- Joins two handlebars to the steel stem of a ride-on toy.
- Datum: the middle of the bar's axis; x sideways, y rearward, z up.
- Stem: 25 mm wide, running fore and aft, with its top face at z = −10.
- Handlebars: round steel tube of 22 mm, running fore and aft past the bar's ends, with axes at x = ±110, z = 0.
- An upright in front has its rear face at y = −17.5.
- Load: a rearward pull of 150 N on one handgrip, 88.5 mm above the axis at x = 110.
- Everything is welded and coated as one frame, inside a plastic body.
- Quantity: 20,000 a year.

The pull bends the bar at the stem's edge with 150 × 0.0975 = 14.6 N m and twists it with 150 × 0.0885 = 13.3 N m. In 20 mm square S235 tube with a 1.2 mm wall this is 29 MPa of bending and 16 MPa of shear. Strength would allow a smaller tube. The 20 mm size is there for the joints: it sits flat on the stem, and its ends reach round most of a handlebar's height.

The ends are the main feature. A straight cut would touch a round tube only along a line. The bar is sawn to 208 mm, and each end is notched with a 22 mm cutter centred on the handlebar's axis. The saddle is 5 mm deep. It gives the weld a close fit and sets the handlebars 220 mm apart.

The bar also needs a vent. The welds round the two saddles shut it, so without one, hot air in it can blow pinholes in the last weld, and blisters in the coat when that is baked. A 3.3 mm hole lets the air out. It is in the middle of the lower wall, where the pull causes no bending stress, and 20 mm from one end (x = −84, z = −10), which is clear of the stem.

The model, in build123d:

```python
"""Cross bar. It runs along x from one end at 0; the brief's datum, the middle of its axis, is at x = 104."""

import math
from collections import namedtuple
from build123d import *

X = 0
Y = 1
Z = 2
SIDES = (1, -1)
TUBE = 20
TUBE_CORNER = 2
TUBE_WALL = 1.2
HANDLE_X = 110
HANDLE_D = 22
VENT_AT = 20  # from one end: welding shuts the bar at both
VENT_D = 3.3


def place(axis, along, u, v):
    """The point at `along` on an axis; u and v are the other two coordinates, in the order x, y, z."""
    point = (u, v)
    return (*point[:axis], along, *point[axis:])


def way(axis, side=1):
    return place(axis, side, 0, 0)


def across(point, axis):
    return tuple(c for k, c in enumerate(point) if k != axis)


def peg(axis, spot, start, end, d, taper=0):
    """A round of diameter d at start, run along an axis to end and widening by taper degrees."""
    plane = Plane(place(axis, start, *spot), z_dir=way(axis, 1 if end > start else -1))
    length = abs(end - start)
    if not taper:
        return Solid.make_cylinder(d / 2, length, plane)
    return Solid.make_cone(d / 2, d / 2 + length * math.tan(math.radians(taper)), length, plane)


def cut(*solids):
    add(list(solids), mode=Mode.SUBTRACT)


Tube = namedtuple("Tube", "axis size wall length holes round bore corner", defaults=((), False, None, TUBE_CORNER))
CROSS_BAR_L = 2 * (HANDLE_X - 6)
CROSS_BAR = Tube(X, TUBE, TUBE_WALL, CROSS_BAR_L, [
    (VENT_AT, Z, VENT_D, -1),  # in the lower wall only
    *((CROSS_BAR_L / 2 + side * HANDLE_X, Y, HANDLE_D, 0) for side in SIDES)])  # its ends are notched to fit the handlebars
spec = CROSS_BAR

with BuildPart() as part:
    with BuildSketch(Plane((0, 0, 0), x_dir=way((spec.axis + 1) % 3), z_dir=way(spec.axis))):
        if spec.round:
            Circle(spec.size / 2)
            Circle(spec.bore / 2, mode=Mode.SUBTRACT)
        else:
            RectangleRounded(spec.size, spec.size, spec.corner)
            RectangleRounded(spec.size - 2 * spec.wall, spec.size - 2 * spec.wall, spec.corner - spec.wall, mode=Mode.SUBTRACT)
    extrude(amount=spec.length)
    for along, axis, d, wall in spec.holes:
        cut(peg(axis, across(way(spec.axis, along), axis), 0 if wall else -spec.size, (wall or 1) * spec.size, d))

result = part.part
```
